A camera in a shelf carrier looks up through the middle of its lifting table to read a label under the shelf. Design the piece that closes the table's centre hole round a glass window, 72 mm across and 3 mm thick. It screws up against a ring face with four M4 screws on a 228 mm circle; the hole above has a 107 mm radius. From that face the shelf is 25 mm up, and the lens is 54 mm down with the table lowered and 114 mm down with it raised. The camera must see an 80 mm circle on the shelf at full height. Dust and dropped bits land on it from above, and nothing loads it but its own weight and the glass. Yearly need: 2,000.

Nothing loads this piece, so it can be a thin ABS moulding with an even 2.5 mm wall and a simple up-and-down mould.

The window sits 36 mm below the mounting face. That keeps the top of the glass 58 mm below the shelf, and still leaves more than 15 mm to the lens when the table is down.

The raised position settles the opening. The ledge is then 78 mm above the lens and the shelf 139 mm, so an 80 mm view needs 80 x 78/139 = 45 mm. I make it 58 mm, which shows 103 mm. The glass rests on the inner 7 mm of a ledge and is bonded there, with 2 mm of room round its edge.

From the window a cone widens to a 105 mm radius, just inside the table's hole. A flat flange out to 120 mm takes the four screws in 4.5 mm holes.

The model, in FreeCAD:

```python
"""Funnel. z is the height above the floor with the table lowered; the ring face that it screws up against lies at z = 250."""

import math
import FreeCAD as App
import Part
from FreeCAD import Vector

EYE_R = 107
EYE_Z = 250
EYE_WALL, FUNNEL_CIRCLE, FUNNEL_T, GLASS_D, GLASS_Z = 14, 228, 2.5, 72, 214


def polar(r, angle):
    return r * math.cos(math.radians(angle)), r * math.sin(math.radians(angle))


def circle_of(d, count, start=0):
    return [polar(d / 2, start + k * 360 / count) for k in range(count)]


def turned(points):
    """The solid that an outline of (r, z) sweeps about z."""
    outline = Part.makePolygon([Vector(r, 0, z) for r, z in points + points[:1]])
    return Part.Face(outline).revolve(Vector(0, 0, 0), Vector(0, 0, 1), 360)


def rods(points, d, z0, z1):
    """Rounds along z at each (x, y)."""
    return [Part.makeCylinder(d / 2, z1 - z0, Vector(x, y, z0)) for x, y in points]


FUNNEL_SCREWS = circle_of(FUNNEL_CIRCLE, 4, 45)
FUNNEL_TOP = [(GLASS_D / 2 - 7, GLASS_Z), (GLASS_D / 2 + 2, GLASS_Z), (EYE_R - 2, EYE_Z), (EYE_R + EYE_WALL - 1, EYE_Z)]
FUNNEL_UNDER = [(r + out, z - FUNNEL_T) for (r, z), out in zip(reversed(FUNNEL_TOP), (0, 0.7, 0.7, 0))]

funnel = turned(FUNNEL_TOP + FUNNEL_UNDER)
funnel = funnel.cut(rods(FUNNEL_SCREWS, 4.5, EYE_Z - FUNNEL_T, EYE_Z))

result = funnel
Part.show(result)
```
